- Outer shell of an oven's door; it carries all the door's other parts.
- Datum: cabinet's left side, front face and the bench (x right, y back, z up).
- Room: from the control column at x = 145 to x = 810, between hinge plates at z = 26 and 746. Front level with the column, y = −67.
- Pivot: x = 797, y = −40, in 10 mm bushes at top and bottom. The door swings 210°.
- The handle's 16 mm hub turns in the front at x = 174, z = 403.
- From behind go in a latch, 44 mm deep, and an insulating board, 620 × 708.5 × 46 mm. A back panel closes the door at y = −18, with M4 screws at x = 160 and 798, z = 55, 275, 495 and 715.
- The two pins carry the whole door, so keep it light.
- 1,500 a year; no press for deep boxes.

This is a box, open at the back, folded from one sheet because we can't draw it. It is 1 mm DC01 steel, punched, bent and powder coated with the latch case and pivot plates welded inside. The sheet weighs about 0.64 m² × 7.85 = 5 kg; at 1.5 mm it would hang another 2.5 kg on the pins.

It measures 662 × 716.5 × 49 mm. The 3 mm gap to the column is enough: the door's far rear edge swings on a radius of √(649² + 22²) = 649.4 mm and comes only 0.4 mm closer. On the hinge side the front corner is √(13² + 27²) = 30 mm from the pivot, so it passes the cabinet, 40 mm away, with 10 mm to spare.

The sides turn inward by 20 mm at the back. These returns stiffen the long edges and hold eight clinch nuts for the back panel, and the 622 mm between them lets the board in. The hub runs in a 16.5 mm hole.

CAD program (CadQuery, mm):

```python
"""Door skin."""

import cadquery as cq

T = 1
CLINCH = {3: (4.2, 6.3, 1.5), 4: (5.4, 7.9, 2)}  # clinch nuts by thread: hole, body, height
WIDTH = 810
HEIGHT = 720
FOOT = 26
TOP = FOOT + HEIGHT
COLUMN_W = 145
FRONT_Y = -67
DOOR_LEFT, DOOR_LOW, DOOR_HIGH, DOOR_T = COLUMN_W + 3, FOOT + 1, TOP - 2.5, 49
DOOR_W, DOOR_H = WIDTH - DOOR_LEFT, DOOR_HIGH - DOOR_LOW
DOOR_X, DOOR_Z, DOOR_BACK = DOOR_LEFT + DOOR_W / 2, DOOR_LOW + DOOR_H / 2, FRONT_Y + DOOR_T
PIVOT_X = 797
PIVOT_Y = -40
HANDLE_X = 174
HANDLE_Z = 403
DOOR_RETURN = 20
BEND = 2 * T  # outside radius of the bends
REACH = 4


def block(low, high):
    size = [b - a for a, b in zip(low, high)]
    return cq.Workplane("XY").box(*size, centered=False).translate(low)


# front sheet with its side walls and their inward lips
sides = (
    block((DOOR_LEFT, FRONT_Y, DOOR_LOW + BEND), (WIDTH, DOOR_BACK, DOOR_HIGH - BEND))
    .edges("|Z")
    .fillet(BEND)
    .cut(
        block((DOOR_LEFT + T, FRONT_Y + T, DOOR_LOW + BEND), (WIDTH - T, DOOR_BACK - T, DOOR_HIGH - BEND))
        .edges("|Z")
        .fillet(T)
    )
    .cut(
        block(
            (DOOR_LEFT + DOOR_RETURN, DOOR_BACK - 2 * T, DOOR_LOW),
            (WIDTH - DOOR_RETURN, DOOR_BACK + T, DOOR_HIGH),
        )
    )
)

# front sheet with its bottom and top walls
ends = (
    block((DOOR_LEFT + BEND, FRONT_Y, DOOR_LOW), (WIDTH - BEND, DOOR_BACK, DOOR_HIGH))
    .edges("|X and <Y")
    .fillet(BEND)
    .cut(
        block((DOOR_LEFT + BEND, FRONT_Y + T, DOOR_LOW + T), (WIDTH - BEND, DOOR_BACK, DOOR_HIGH - T))
        .edges("|X and <Y")
        .fillet(T)
    )
)

skin = sides.union(ends)

# the flats of the walls run on past the bends to shut the corners
for x in (DOOR_LEFT, WIDTH - T):
    skin = skin.union(block((x, FRONT_Y + BEND, DOOR_LOW), (x + T, DOOR_BACK - BEND, DOOR_HIGH)))
past = T - 0.2
for z in (DOOR_LOW, DOOR_HIGH - T):
    skin = skin.union(
        block((DOOR_LEFT + BEND - past, FRONT_Y + BEND, z), (WIDTH - BEND + past, DOOR_BACK, z + T))
    )

latch_hole = (
    cq.Workplane("XZ", origin=(HANDLE_X, FRONT_Y, HANDLE_Z))
    .circle(16.5 / 2)
    .extrude(REACH, both=True)
)
pivot_holes = (
    cq.Workplane("XY", origin=(PIVOT_X, PIVOT_Y, DOOR_LOW - REACH))
    .circle(10.5 / 2)
    .extrude(DOOR_H + 2 * REACH)
)
nut_holes = (
    cq.Workplane("XZ", origin=(DOOR_X, DOOR_BACK, DOOR_Z))
    .rarray(DOOR_W - 24, 220, 2, 4)
    .circle(CLINCH[4][0] / 2)
    .extrude(REACH, both=True)
)

result = skin.cut(latch_hole).cut(pivot_holes).cut(nut_holes)
```
